The condenser of our microscope has an iris inside, and the user needs something to work it by. The iris is turned by a ring of 49.6 mm outside diameter with one radial M3 hole, 4.8 mm deep.

Around it is the condenser's wall, whose outside is 37.1 mm from the same axis. A slot 6 mm high through that wall lets the lever swing 45° each way. The lever must not touch the slot, and a fingertip needs at least 5 mm of it outside the wall.

Working the iris takes only 1 to 2 N, but a hand or flask may knock the end with 20 N, and that mustn't bend it. It is wiped with ethanol. Yearly number: 400.

A plain turned pin does this. Its M3 thread goes 4.5 mm into the ring's 4.8 mm hole, so the shoulder seats before the thread bottoms. Thread locker keeps it there.

The shank is 4.5 mm thick, which leaves 0.75 mm above and below in the slot. It is 19 mm long from the ring, so its end is 43.8 mm from the axis and 6.7 mm outside the wall.

The weak place is the 2.3 mm relief between thread and shoulder, needed so that the shoulder seats flat. A 20 N knock at the end acts 20.3 mm from the relief's inner end and gives 406 N mm there, or about 340 MPa (406 × 32 / (π × 2.3³)). That would bend 6061-T6, which yields near 275 MPa, so the lever is 7075-T6, at about 500. The tip is chamfered, and the pin is tumbled and anodised black.

The model, in build123d:

```python
"""Iris lever. z = 0 is the shoulder, which seats on the ring 24.8 mm from the ring's axis; z points outward."""

from build123d import *

LEVER = ([(2.4, -4.5), (3, -4.2), (3, -1.3), (2.3, -1.3), (2.3, 0), (4.5, 0), (4.5, 18.5), (3.5, 19)], [])


def turned(outside, bore=()):
    """A round piece. A bore that ends on diameter 0 is blind."""
    first, last = outside[0][1], outside[-1][1]
    inside = [*bore, (0, last)] if bore and bore[-1][0] == 0 else bore or [(0, first), (0, last)]
    with BuildPart() as piece:
        with BuildSketch(Plane.XZ):
            Polygon(*[(d / 2, z) for d, z in dict.fromkeys([*outside, *inside[::-1]])], align=None)
        revolve(axis=Axis.Z)
    return piece.part


result = turned(*LEVER)
```
